A post comes up through the roof of a laboratory mixer and orbits there; this seal keeps spills out of the drive. Datum: axis of the roof's opening, and the lower end of its spigot as z = 0; mm.

- Fixed side: round spigot, 42 outside, rising from z 0 to the roof's underside, which is about 4 up at its lowest.
- Moving side: post 13 across from z 0 to 3.5, with a 15 flange under it. It runs round a circle of 2 radius at up to 4,200 rpm, does not spin, and sinks by up to 1.5.
- The removable head's underside is at z 3.5 on the post. From there up the post tapers, to under 10 across at its top.
- Moving parts lie 6 below z 0 and sink with the post.
- The roof is lowered over the post with the seal already on the spigot; the post's side must then fit by pushing alone.
- Drag on the post: a few newtons at most.
- Water, 70% ethanol, 5 to 40 °C. 3,000 a year.

The seal flexes 70 times a second, so it needs a soft material and a fold that rolls and does not stretch. Silicone suits both the flexing and the ethanol, and it is compression moulded in one piece.

The fold is 0.7 mm thick and hangs 3.2 mm. Its arc is about 15.3 mm long. The widest it must span, with the post 2 mm over and 1.5 mm down, is about 14.7 mm, so it never pulls tight. On the narrow side it sags to about 5 mm, above the parts at 6 mm.

The inner cuff is moulded with an 11 mm bore and stretched 18% over the 13 mm post. It grips without a clip and goes on by pushing until it meets the flange. At 2.8 mm high it stays under the head.

The outer cuff is 3.8 mm high and slightly smaller than the spigot. It has a plain outside, so a tie can secure it before the roof is fitted.

The model, in FreeCAD:

```python
"""Boot."""

import FreeCAD as App
import Part
from FreeCAD import Vector

COLLAR_D = 42
POST_D = 13
BOOT_T = 0.7
BOOT_SAG = 3.2
BOOT_GRIP = 0.2
CUFF_T = 1.4
CUFF_H = 3.8
CUFF_BORE = 11  # the boot's inner cuff is stretched over the post, and holds by its grip


def boot_fold(side):
    """Three points of the fold's upper (1) or lower (-1) face, or of its middle (0)."""
    inner, outer, half = POST_D / 2 + CUFF_T, COLLAR_D / 2 + BOOT_GRIP, side * BOOT_T / 2
    return (
        Vector(inner + 1.1 * half, 0, 0),
        Vector((inner + outer) / 2, 0, half - BOOT_SAG),
        Vector(outer - 1.1 * half, 0, 0),
    )


upper, lower = boot_fold(1), boot_fold(-1)
bore, rim = CUFF_BORE / 2, upper[2].x + CUFF_T

inner_cuff = Part.makePolygon([
    lower[0],
    Vector(bore, 0, 0),
    Vector(bore, 0, CUFF_H - 1),
    Vector(upper[0].x, 0, CUFF_H - 1),
    upper[0],
])
outer_cuff = Part.makePolygon([
    upper[2],
    Vector(upper[2].x, 0, CUFF_H),
    Vector(rim, 0, CUFF_H),
    Vector(rim, 0, 0),
    lower[2],
])
profile = Part.Wire([
    *inner_cuff.Edges,
    Part.Arc(*upper).toShape(),
    *outer_cuff.Edges,
    Part.Arc(*reversed(lower)).toShape(),
])

result = Part.Face(profile).revolve(Vector(0, 0, 0), Vector(0, 0, 1), 360)
Part.show(result)
```
